Two folding blades of a drone's propeller pivot between this lower plate and a strap above it, and each pulls outward with 2.1 kN at 4,500 rpm. With the shaft's axis and the motor's top as datum: the shaft's head is 16 mm across and 2 mm high, four M3 threads form a 22 mm square, and the strap has M5 threads 39 mm out and 3.4 mm holes 23 mm out on both sides. The blades' eyes are 25 mm across, and with their washers make a stack 13.2 mm high; the blades must swing about 95° either way for stowing. The strap's waist is 15 mm wide, and the propeller should come off the motor whole. Spray wets it; 1,200 a year.

The blades' pull runs straight through this plate, and a crack would lose a blade, so I choose 7075-T6, milled and anodised. It is a bar 100 × 22 mm and 5 mm thick. Across the centre bore 75 mm² remain. The blades pull midway between plate and strap, so each takes about half, and 1.05 kN gives 14 MPa there. This relies on the strap: without it, 2.1 kN acting 9.1 mm above the bar's middle would bend the bar with 19 N m, which is about 210 MPa in its 22 × 5 mm section.

A 16.05 mm bore centres the hub on the shaft's head. The bar widens to 31 mm in the middle for the four motor screws. Their heads, 5.5 mm across, clear the strap's waist by 0.75 mm, so a key reaches them with the propeller assembled.

Two posts, 6 × 14 mm and 13.2 mm high, carry the strap at exactly the height of the blade stack and have M3 threads in their tops. They stand 0.5 mm clear of the eyes, and stop the folded blades at a little over 100°. The pivot holes are countersunk from below, so that the M5 bolts lie flush above the motor.

The model, in FreeCAD:

```python
"""Propeller hub."""

import math
import FreeCAD as App
import Part
from FreeCAD import Vector

PITCH = {3: 0.5, 4: 0.7, 5: 0.8}
CLEAR = {3: 3.4, 4: 4.5, 5: 5.5}
SUNK_HEAD = {3: (6.72, 2), 5: (11.2, 3)}  # ISO 10642: diameter, key
DRILL_POINT = 140
LONG_TAP = 8
MILL_R = 3.3  # inside corners of milled outlines
SHAFT_HEAD_R = 8
HUB_L, HUB_W, HUB_T, HUB_PAD = 100, 22, 5, (32, 31)
HUB_SCREWS = [(x, y) for x in (11, -11) for y in (11, -11)]  # beside the strap's waist, so that the propeller comes off whole
PIVOT_X, POST_X, HUB_POST, HUB_BORE, PIVOT_HOLE_D = 39, 23, (6, 14), 2 * SHAFT_HEAD_R + 0.05, 5.1
ROOT_T = 10
WASHER_T = 1.6
SHIM_T = 0.5
WAVE_H = 0.6
ROOT_Z = 2 * SHIM_T + WAVE_H  # the spring lies under the blade, so that the thrust bears on solid washer and strap
JAW = ROOT_Z + ROOT_T + WASHER_T


def slot(length, width, height):
    """A block with round ends, centred on z."""
    x, r = (length - width) / 2, width / 2
    wire = Part.Wire([
        Part.LineSegment(Vector(-x, -r, 0), Vector(x, -r, 0)).toShape(),
        Part.Arc(Vector(x, -r, 0), Vector(x + r, 0, 0), Vector(x, r, 0)).toShape(),
        Part.LineSegment(Vector(x, r, 0), Vector(-x, r, 0)).toShape(),
        Part.Arc(Vector(-x, r, 0), Vector(-x - r, 0, 0), Vector(-x, -r, 0)).toShape(),
    ])
    return Part.Face(wire).extrude(Vector(0, 0, height))


def rounded_block(length, width, height, radius, at):
    """A block with rounded upright edges; at is the centre of its base."""
    block = Part.makeBox(length, width, height, at - Vector(length / 2, width / 2, 0))
    return block.makeFillet(radius, [e for e in block.Edges if e.BoundBox.ZLength > height / 2])


def holes(part, places, way, d, depth, sink=0, core=0):
    """Cuts holes along way; sink is the diameter of a countersink, core how far the tap drill goes on."""
    way = Vector(*way)
    sink_depth = (sink - d) / 2 if sink else 0
    cutters = []
    for place in places:
        at = Vector(*place)
        if sink:
            cutters.append(Part.makeCone(sink / 2, d / 2, sink_depth, at, way))
        cutters.append(Part.makeCylinder(d / 2, depth - sink_depth, at + way * sink_depth, way))
        if core:
            r = (d - PITCH[d]) / 2
            point = r / math.tan(math.radians(DRILL_POINT / 2))
            cutters.append(Part.makeCylinder(r, core, at + way * depth, way))
            cutters.append(Part.makeCone(r, 0, point, at + way * (depth + core), way))
    return part.cut(cutters)


def tapped(part, places, way, d, depth):
    return holes(part, places, way, d, depth, core=3 * PITCH[d])


PIVOTS, POSTS = [(s * PIVOT_X, 0) for s in (1, -1)], [(s * POST_X, 0) for s in (1, -1)]

hub = slot(HUB_L, HUB_W, HUB_T)
hub = hub.fuse(rounded_block(*HUB_PAD, HUB_T, 1, Vector(0, 0, 0))).removeSplitter()
hub = hub.makeFillet(MILL_R, [
    e for e in hub.Edges
    if abs(abs(e.CenterOfMass.x) - HUB_PAD[0] / 2) + abs(abs(e.CenterOfMass.y) - HUB_W / 2) < 1e-6
])
hub = hub.multiFuse([rounded_block(*HUB_POST, JAW, 2, Vector(x, y, HUB_T)) for x, y in POSTS]).removeSplitter()
hub = holes(hub, [(0, 0)], (0, 0, 1), HUB_BORE, HUB_T)
hub = holes(hub, HUB_SCREWS, (0, 0, 1), CLEAR[3], HUB_T)
hub = holes(hub, PIVOTS, (0, 0, 1), PIVOT_HOLE_D, HUB_T, sink=SUNK_HEAD[5][0])
hub = tapped(hub, [(*at, HUB_T + JAW) for at in POSTS], (0, 0, -1), 3, LONG_TAP)

result = hub.removeSplitter()
Part.show(result)
```
